- Lower half of the shell of a 40 Gb/s optical plug; 50,000 a year. Sizes in mm: y from the plug's tip, z up from its underside.
- Cage: takes a plug 18.35 wide, with nothing below z 0 ahead of y 52.4. Its side flaps latch behind y 33.8. The host's connector reaches y 7, z 4.6.
- Upper half: meets it at z = 5.5; M2 threads at x ±6.2, y 57; ledges on its nose at z = 7.0, y 5.9 to 7.1, outside x ±8.2, to be held down.
- Board: 16.4 wide, but 13.6 from y 29.6 to its end at y 45, underside z = 2.25, 1.8 wide edge slots ending round x ±7.6, y 22.
- Latch slider: arms at x ±8.9, stepping in to ±8.05 between y 39 and 33.8, with tips at y 31; rear lugs at y = 49.3 move back 2.8 and must stop there. Two springs, 2.0 x 8, push on them at x ±3.3.
- Cable anchor: hexagon flange 6.0 across flats, y 64.5 to 66, axis z = 5.5, with a round neck of 5.0 behind it. The base takes 45 N of its pull.
- Cable boot: two prongs, 2.0 wide and 2.2 high, enter the rear wall at x ±5.5, z 5.5. Their heads, 4.0 high, y 64.7 to 66.7, must be held behind it.
- Must shield and conduct heat: pad 6 x 5 x 1.0 under the board at y 28.8, gasket 3.4 x 4.0 x 2.0 at y 60.5.

Shielding, heat and this many seats at 50,000 a year point to die-cast zinc, nickel plated. Every pocket opens up or down, with 0.5 degrees of draft on most walls. The floor is 0.8 mm, or 0.7 where a shallow recess in the underside takes a label.

The screws are 50 mm from the nose, so they can't hold it down. Two horns rise beside the board and hook over the ledges with 1.0 mm of overlap and 0.1 of play. Below the hooks the front is open, so the lower die reaches them without a slide.

The board lies on a seat at 2.25, located by two 1.6 mm pegs. Its pocket narrows with the draft and leaves 0.07 a side. Fully round pegs would jut 0.07 mm over the seat's inner edge, an undercut that would hold the part on the upper die, so each peg has a flat on its inner side, at x = ±6.9. A wall at y = 52.1 stops the lugs after 2.8 mm. The springs sink wholly into troughs 2.1 deep, so the upper half can close over them.

The anchor's flange sits in a hexagonal pocket, which also stops twist, and pulls on the 2 mm of wall behind it. Behind y = 52.4 the shell slopes down to 1.6 below the underside, so the screw heads lie about flush in it.

CAD program (CadQuery, mm):

```python
"""QSFP base."""

from math import copysign, cos, pi
import cadquery as cq

DRAFT, PLAY, WALL, EDGE_R = 0.5, 0.1, 0.8, 0.4
CARD_T = 1.0
TRACK_GAP = 0.2
SPRING_D = 2.0
SPRING_L = 8.0
PAD = (6, 5, 1.0)
PAD_SQUEEZE = 0.24
SPIGOT_D = 5.0
DRIVER_Y = -5.2
Q_W, Q_H, Q_STEP, Q_L = 18.35, 8.5, 52.4, 68.0
Q_BELOW = 1.6
Q_RAMP_END = 63.5
Q_SEAM = 5.5  # joint of the shells, and cable axis
Q_BASE_PART = 0.5
Q_STOP = 4.2
Q_SHOULDER, Q_FRONT = Q_STOP + 29.6, 7.3  # latch shoulders; front wall, clear of the host's connector
Q_LEAD, Q_LEAD_L = 0.8, 1.3  # lead-in on the lid's tip and the base's front
Q_HORN_X = Q_W / 2 - 0.85
Q_HORN_Y = (Q_FRONT - 1.2, Q_FRONT + 2.3)
Q_BEAK_Z = 7.0
Q_CARD_Z = 2.25
Q_CARD_Y = (Q_STOP - 2.5, 45.0)
Q_NECK_W = 13.6
Q_NECK_Y = 29.6
Q_PEG = (7.6, 22.0)
PEG_D = 1.6
Q_MATE = 34.0
Q_SCREW = (6.2, 57.0)
Q_SEAT = 0.4
Q_STROKE, Q_SLIDER_T, Q_SLIDER_R, Q_DIP_PLAY = 2.8, 0.4, 0.4, 0.08
Q_ARM_X, Q_DIP_X, Q_ARM_Z, Q_TONGUE_Z = 8.9, 8.05, (1.65, 6.7), (3.0, 5.35)
Q_LET_GO = (0.3, 1.0)
Q_DIP_Y, Q_TIP_Y = (39.0, 41.5), Q_SHOULDER - Q_STROKE
Q_BRIDGE_Y = (45.5, 48.5)
Q_LUG_Y = Q_BRIDGE_Y[1] + Q_SLIDER_R + Q_SLIDER_T  # the face that the springs press
Q_SPRING_X = 3.3
Q_GASKET, Q_GASKET_Y, Q_GROOVE = (3.4, 4.0, 2.0), 60.5, (3.2, 0.6)  # the fibres pass between two gaskets
Q_PRONG = (2.0, 2.2)
Q_PRONG_X = 5.5
Q_BACK_WALL = 1.2
Q_FLANGE_AF = 6.0
Q_FLANGE_Y = (64.5, 66.0)
Q_LABEL, Q_LABEL_Y = (15.2, 33.0, 0.1), 35.0
TROUGH_W = SPRING_D + 2 * PLAY


def level(z):
    """The plane at z[0] that faces z[1]."""
    way = copysign(1, z[1] - z[0])
    return cq.Plane((0, 0, z[0]), (way, 0, 0), (0, 0, way))


def pair(x, y):
    return sorted({(-x, y), (x, y)})


def block(width, y, z, x=0, r=0, taper=DRAFT, floor_r=0):
    """A block or pocket, full size at z[0] and drafted toward z[1]; with x, one on each side."""
    prism = (
        cq.Workplane(level(z))
        .pushPoints(pair(x, sum(y) / 2))
        .rect(width, y[1] - y[0])
        .extrude(abs(z[1] - z[0]), taper=taper)
    )
    if r:
        prism = prism.edges().filter(lambda e: abs(e.tangentAt(0).z) > 0.5).fillet(r)
    if floor_r:
        prism = prism.edges().filter(lambda e: abs(e.Center().z - z[1]) < 0.01).fillet(floor_r)
    return prism


def boss(d, at, z, taper=2):
    """A round boss or hole, drafted from z[0] toward z[1]; off the middle, one on each side."""
    return cq.Workplane(level(z)).pushPoints(pair(*at)).circle(d / 2).extrude(abs(z[1] - z[0]), taper=taper)


def across(points, width):
    """A side outline (y, z), extruded across the plug."""
    return cq.Workplane("YZ").polyline(points).close().extrude(width / 2, both=True)


def rod(d, y, z=0):
    """A cylinder along the plug."""
    return cq.Workplane("XZ", origin=(0, y[1], z)).circle(d / 2).extrude(y[1] - y[0])


def hexagon(across_flats, y, z=0):
    """A hexagon along the plug; its flats lie up and down."""
    return (
        cq.Workplane("XZ", origin=(0, y[1], z))
        .polygon(6, across_flats / cos(pi / 6))
        .extrude(y[1] - y[0])
    )


def hull(width, y, z, parting, r=EDGE_R):
    """A length of shell, drafted both ways from the parting, with round long edges."""
    return (
        block(width, y, (parting, z[0]))
        .union(block(width, y, (parting, z[1])))
        .faces("<Z or >Z")
        .edges()
        .filter(lambda e: abs(e.tangentAt(0).y) > 0.9)
        .fillet(r)
    )


def pad_seat(body, mate, card):
    """A rimmed pedestal that presses the thermal pad on the board, under the driver"""
    y, seat = mate + DRIVER_Y, card - PAD[2] + PAD_SQUEEZE
    rim = block(PAD[0] + 2.2, (y - PAD[1] / 2 - 1.1, y + PAD[1] / 2 + 1.1), (WALL, seat + 0.45), r=1, taper=3)
    pocket = block(PAD[0] + 0.6, (y - PAD[1] / 2 - 0.3, y + PAD[1] / 2 + 0.3), (seat + 0.45, seat), r=0.5, taper=3)
    return body.union(rim).cut(pocket)


def qsfp_pockets(body, floor, arm, end):
    """What base and lid share: the slider's side recesses, the fibres' groove, and the seats of gasket, anchor and boot."""
    depth = lambda deep: (Q_SEAM, Q_SEAM + copysign(deep, floor - Q_SEAM))
    body = body.cut(block(4, (Q_SHOULDER, Q_L + 1), (Q_SEAM, arm), x=Q_ARM_X - Q_SLIDER_T / 2 - 1.5 * PLAY + 2))
    body = body.cut(block(4, (Q_SHOULDER, Q_DIP_Y[1] + Q_STROKE + 0.3), (Q_SEAM, arm), x=Q_DIP_CUT))
    for x, y in pair(Q_W / 2, Q_SHOULDER):
        corner = (
            cq.Workplane("XY", origin=(x, y, Q_SEAM))
            .polyline([(0, -Q_LET_GO[1]), (2 * Q_LET_GO[0], Q_LET_GO[1]), (-2 * Q_LET_GO[0], Q_LET_GO[1])])
            .close()
            .extrude(arm - Q_SEAM)
        )
        body = body.cut(corner)
    return (
        body.cut(block(Q_NECK_W + 2 * PLAY, (Q_FRONT + 1, end), (Q_SEAM, floor), r=0.5, floor_r=0.3))
        .cut(block(Q_GROOVE[0], (Q_MATE, Q_FLANGE_Y[0]), depth(Q_GROOVE[1])))
        .cut(block(Q_GASKET[0] + 0.6, (Q_GASKET_Y - 2.4, Q_GASKET_Y + 2.4), depth(0.8 * Q_GASKET[2])))
        .cut(block(3.3, (Q_SCREW[1] + 3, Q_L - Q_BACK_WALL), (Q_SEAM, floor), x=5.85, r=0.5, taper=2, floor_r=0.3))  # coring, which also holds the heads of the boot's prongs
        .cut(block(Q_PRONG[0] + PLAY, (Q_L - 2, Q_L + 1), depth((Q_PRONG[1] + PLAY) / 2), x=Q_PRONG_X))
        .cut(rod(SPIGOT_D + PLAY, (Q_FLANGE_Y[0], Q_L + 1), Q_SEAM))
        .cut(hexagon(Q_FLANGE_AF + 2 * PLAY, (Q_FLANGE_Y[0] - 2 * PLAY, Q_FLANGE_Y[1]), Q_SEAM))  # keeps the cable from twisting
    )


Q_DIP_CUT = Q_DIP_X - Q_SLIDER_T / 2 - Q_DIP_PLAY + 2
Q_AHEAD = [(-20, -20), (Q_FRONT + Q_LEAD_L, -20), (Q_FRONT + Q_LEAD_L, 0), (Q_FRONT + PLAY, Q_LEAD), (Q_FRONT, Q_BEAK_Z + PLAY), (-20, Q_BEAK_Z + PLAY)]  # the room under the horns' beaks, with play for a thick card

heel = block(Q_W, (Q_STEP, Q_L), (Q_BASE_PART, -Q_BELOW)).cut(
    across([(Q_STEP - 1, -0.9), (Q_RAMP_END, -Q_BELOW), (Q_STEP - 1, -Q_BELOW - 1)], Q_W + 1)
)
base = (
    hull(Q_W, (Q_HORN_Y[0], Q_L), (0, Q_H), Q_BASE_PART)
    .cut(block(2 * Q_W, (Q_HORN_Y[1], Q_L + 1), (Q_H, Q_SEAM)))
    .cut(across(Q_AHEAD, 2 * Q_W))
    .union(heel)
)
base = qsfp_pockets(base, WALL, Q_ARM_Z[0] - 1.5 * PLAY, Q_LUG_Y + Q_STROKE)
base = (
    base.cut(block(4, (Q_TIP_Y - 0.3, Q_SHOULDER + 1), (Q_SEAM, Q_TONGUE_Z[0] - 1.5 * PLAY), x=Q_DIP_CUT))
    .cut(block(2 * Q_HORN_X, (0, Q_NECK_Y + 1.5 * PLAY), (Q_H, Q_CARD_Z)))  # card's seat
    .cut(block(Q_NECK_W, (Q_FRONT - 1, Q_FRONT + 2), (Q_CARD_Z, Q_CARD_Z - TRACK_GAP)))
    .union(block(1.2, (Q_NECK_Y + 8, Q_CARD_Y[1]), (WALL, Q_CARD_Z), x=Q_NECK_W / 2 - 0.2))  # ledges
    .union(
        boss(PEG_D, Q_PEG, (Q_CARD_Z, Q_CARD_Z + CARD_T - PLAY))
        .cut(block(Q_NECK_W + 2 * PLAY, (Q_PEG[1] - PEG_D, Q_PEG[1] + PEG_D), (Q_CARD_Z + CARD_T, WALL)))  # flats, so that the pegs don't overhang the deep pocket
    )
)
base = pad_seat(base, Q_MATE, Q_CARD_Z)
arrow = (
    cq.Workplane(cq.Plane((0, Q_SCREW[1] + 3, -Q_BELOW), (0, 1, 0), (0, 0, 1)))
    .polygon(3, 2 * 2.4)
    .extrude(0.6)
)
base = (
    base.cut(block(TROUGH_W, (Q_LUG_Y, Q_LUG_Y + SPRING_L), (Q_SEAM, Q_SEAM - SPRING_D - PLAY), x=Q_SPRING_X, taper=0))
    .cut(block(2.6, (Q_LUG_Y, Q_LUG_Y + SPRING_L), (Q_SEAM, WALL), r=0.5, floor_r=0.3))  # coring
    .cut(block(Q_LABEL[0] + 0.4, (Q_LABEL_Y - Q_LABEL[1] / 2 - 0.2, Q_LABEL_Y + Q_LABEL[1] / 2 + 0.2), (0, Q_LABEL[2]), r=1))
    .cut(boss(4.4, Q_SCREW, (-Q_BELOW, Q_SEAT)))
    .cut(boss(2.5, Q_SCREW, (Q_SEAT, Q_SEAM), taper=1.5))
    .cut(arrow)
)

result = base
```
